Customers strap or bolt racks to a robot's deck using M5 nuts made for 6 mm slots, and must be able to place them almost anywhere along its length. Design the rail, one for each side. Datum: the deck's centre, x lengthwise.

- The deck is 686 mm long and 4 mm thick. The frame below has M4 threads at y 180, at x -275, -100, 75 and 250.
- A hatch that lifts out ends at y 169.3, and its opening at y 170. Countersunk screws that must stay reachable begin at y 195.
- The two rails together carry 60 kg. Any one nut may be pulled up with 300 N.
- Nuts should slide past the rail's own fixings.
- Bare hands will touch the ends. Dry rooms. 600 rails a year.

A slot of constant section calls for an extruded profile, here 6063-T6, sawn to 575 mm so that it runs 25 mm past the outer screws. At 20 mm wide it fills y 170 to 190, between the hatch and the deck screws.

It is 12 mm high, with a 6.2 mm slot over a chamber 11 mm wide. The lips are 1.8 mm thick and overhang 2.4 mm. A 10 mm long nut pulled with 300 N puts 150 N on each lip: 150 × 2.4 = 360 N mm over 5.4 mm³, or 67 MPa, well inside this alloy's strength.

The four M4 screws sit in 8 mm bores that stop 3.2 mm above the deck. A 2.2 mm button head then ends at 5.4 mm, just under the chamber floor at 5.5, so nuts slide over it. The bores widen the slot locally, so a nut should not be tightened right above a screw. The ends are chamfered 0.3 mm.

The model, in OpenSCAD:

```openscad
// Payload rail. Its origin lies on top of the deck, under the middle of the rail's end at x -300.

$fn = 96;
eps = 0.05;

SIDES = [-1, 1];
CLEAR = 4.5;  // clearance hole for M4
EDGE_BREAK = 0.3;  // on the sawn ends, which a hand meets
RAIL_X = -300;
RAIL_L = 575;
RAIL_W = 20;
RAIL_H = 12;
RAIL_R = 1;
// T-slot 6 of the 20 series, for M5 slot nuts
RAIL_SLOT = 6.2;
RAIL_LIP = 1.8;
RAIL_CHAMBER = 11;
RAIL_FLOOR = 5.5;
RAIL_VOID = 3.2;
RAIL_SCREWS = [for (k = [0:3]) RAIL_X + 25 + 175 * k];
RAIL_BORE = 8;
RAIL_SEAT = 3.2;

// Extrudes a YZ profile along x
module along_x(x, length) {
    translate([x, 0, 0]) rotate([90, 0, 90]) linear_extrude(length) children();
}

module outline(inset = 0) {
    translate([0, RAIL_H / 2])
        offset(r = RAIL_R - inset)
            square([RAIL_W - 2 * RAIL_R, RAIL_H - 2 * RAIL_R], center = true);
}

// The bar with its outer edges broken at both ends
module bar() {
    hull() {
        along_x(0, RAIL_L) outline(EDGE_BREAK);
        along_x(EDGE_BREAK, RAIL_L - 2 * EDGE_BREAK) outline();
    }
}

// Widens a channel towards the end at x 0
module flare(w, h) {
    grow = 2 * (EDGE_BREAK + eps);
    translate([-eps, 0, 0])
        rotate([90, 0, 90])
            linear_extrude(EDGE_BREAK + 2 * eps,
                           scale = [(w - 2 * eps) / (w + grow), (h - 2 * eps) / (h + grow)])
                square([w + grow, h + grow], center = true);
}

// A channel from height z0 to z1, with its edges broken at both ends
module channel(w, z0, z1) {
    h = z1 - z0;
    translate([0, 0, (z0 + z1) / 2]) {
        along_x(-eps, RAIL_L + 2 * eps) square([w, h], center = true);
        flare(w, h);
        translate([RAIL_L, 0, 0]) mirror([1, 0, 0]) flare(w, h);
    }
}

module counterbore_hole() {
    translate([0, 0, -eps]) cylinder(d = CLEAR, h = RAIL_H + 2 * eps);
    translate([0, 0, RAIL_SEAT]) cylinder(d = RAIL_BORE, h = RAIL_H - RAIL_SEAT + eps);
}

module rail() {
    difference() {
        bar();
        channel(RAIL_SLOT, RAIL_FLOOR + 1, RAIL_H + 1);
        channel(RAIL_CHAMBER, RAIL_FLOOR, RAIL_H - RAIL_LIP);
        for (sx = SIDES)
            along_x(-eps, RAIL_L + 2 * eps)
                translate([sx * (RAIL_W / 2 - RAIL_VOID), RAIL_VOID])
                    circle(d = RAIL_VOID);
        for (x = RAIL_SCREWS)
            translate([x - RAIL_X, 0, 0]) counterbore_hole();
    }
}

rail();
```
